Background: a camera head hangs under a spraying drone and pans about a vertical axis. This is its fixed top housing, which holds the pan motor.

Requirements, with heights above the point where the head's axes cross:
- Four standoffs with M4 threads, 7 mm across flats, hang from dampers and end at 142.5, at 40 mm each way from the pan axis.
- The motor's can is 54 mm across, from a shoulder at 108 up to 137.5. A 32 mm nose reaches down to 103. Two M3 threads in its side, at 134, point 5 and −115 degrees from the right. It goes in from above.
- The turning head's top is at 104.5, 84 mm across. A lug on its front, on a radius of 36.5 mm, is 7 mm wide, spans 20 degrees and rises to 108.5. The housing must stop it at 153 degrees each way, against 0.7 N m.
- The head weighs 1.4 kg and sees 6 g.
- Spray must drain out.
- 60 a year.

The brief combines a motor seat, a rotation stop and a mounting plate. At 60 a year I sinter them as one piece in PA12.

A plate 100 mm square and 4 mm thick takes the standoffs. Under it hangs a 90 mm drum, open at the top, which ends 1 mm above the turning head. The motor slides into a sleeve bored 54.3 mm and rests on a 2.5 mm ledge. Two bosses bridge sleeve and drum, so its side screws tighten from outside.

The stop costs no extra part. A channel 9 mm wide and 4 mm deep runs under the floor for 326 degrees. Less the lug's own 20, that leaves 153 each way, and the uncut piece at the back is the stop. At 36.5 mm, 0.7 N m is 19 N on about 21 mm² of lug, under 1 MPa.

The floor is 6 mm thick, so 2 mm remain over the channel. A 5 by 3 mm slot at the back drains it.

The part in CadQuery (millimetres):

```python
"""Gimbal base."""

import math
import cadquery as cq


def polar(r, angle):
    return r * math.cos(math.radians(angle)), r * math.sin(math.radians(angle))


ARM_Z = 455
CLAMP_H = 24
PLATE_T = 1.5
BOTTOM_Z = ARM_Z - CLAMP_H - PLATE_T
GIMBAL = cq.Vector(0, -385, 212)
DAMPER_XY, DAMPER_H, SPACER_H = 40, 15, 60
GIMBAL_PLATE_Z = BOTTOM_Z - DAMPER_H - SPACER_H - GIMBAL.z
PAN_Z = 103
BASE_D = 90
HEAD_TOP, PAN_RANGE, PAN_OVERRUN = PAN_Z + 1.5, 150, 3
PAN_LUG_R, PAN_LUG, PAN_LUG_ARC, PAN_LUG_PLAY = 36.5, (7, 4), 20, 1  # it runs in a channel under the base, whose ends keep an unpowered head from twisting its looms off
BASE_FLOOR, BASE_DRAIN = 6, (5, 3)  # a slot at the back, level with the floor
SKIN = 1.8
CAN_D = 54
CAN_L = 34.5
CAN_SEAT = 5
NECK_D = 60
CAN_SCREW_Z = 31
PAN_ANGLE = -55
CAN_WAYS = [(*polar(1, PAN_ANGLE + a), 0) for a in (60, -60)]


def rod(z, d, length):
    """An upright cylinder standing at height z."""
    return cq.Workplane("XY", origin=(0, 0, z)).circle(d / 2).extrude(length)


def can_screw(along):
    """The workplane on the pan axis that faces along a motor screw."""
    return cq.Workplane(cq.Plane(origin=(0, 0, PAN_Z + CAN_SCREW_Z), xDir=(0, 0, 1), normal=along))


def pan_lug(swing=0, play=0):
    """The stop lug on the front of the head, or the room that it takes in swinging so far each way."""
    (wide, high), arc = PAN_LUG, PAN_LUG_ARC + 2 * swing
    return (
        cq.Workplane("XZ")
        .moveTo(PAN_LUG_R, HEAD_TOP + high / 2)
        .rect(wide + 2 * play, high + 2 * play)
        .revolve(arc, (0, 0, 0), (0, 1, 0))
        .rotate((0, 0, 0), (0, 0, 1), -90 - arc / 2)
    )


low = PAN_Z + CAN_SEAT - 2.5
plate_w = 2 * DAMPER_XY + 20

base = (
    cq.Workplane("XY", origin=(0, 0, GIMBAL_PLATE_Z - 4))
    .box(plate_w, plate_w, 4, centered=(True, True, False))
    .edges("|Z")
    .fillet(14)
)
base = base.union(rod(low, BASE_D, GIMBAL_PLATE_Z - low).faces("<Z").edges().chamfer(1))
base = base.cut(rod(low + BASE_FLOOR, BASE_D - 2 * SKIN - 1, 50))
base = base.cut(pan_lug(PAN_RANGE + PAN_OVERRUN, PAN_LUG_PLAY))
base = base.cut(
    cq.Workplane("XZ")
    .moveTo(0, low + BASE_FLOOR + BASE_DRAIN[1] / 2)
    .rect(*BASE_DRAIN)
    .extrude(-BASE_D)
)
for along in CAN_WAYS:
    base = base.union(can_screw(along).workplane(offset=28).circle(8 / 2).extrude(15.5))

# The sleeve that a gimbal motor slides into.
base = base.union(rod(low, NECK_D, CAN_L - CAN_SEAT + 2.5))
base = base.cut(rod(PAN_Z + CAN_SEAT, CAN_D + 0.3, CAN_L + 10))
base = base.cut(rod(PAN_Z, 32.6, CAN_SEAT))
for along in CAN_WAYS:
    base = base.cut(can_screw(along).circle(3.4 / 2).extrude(BASE_D / 2 + 1))

base = base.cut(
    cq.Workplane("XY", origin=(0, 0, GIMBAL_PLATE_Z))
    .rarray(2 * DAMPER_XY, 2 * DAMPER_XY, 2, 2)
    .circle(4.5 / 2)
    .extrude(-4)
)

result = base
```
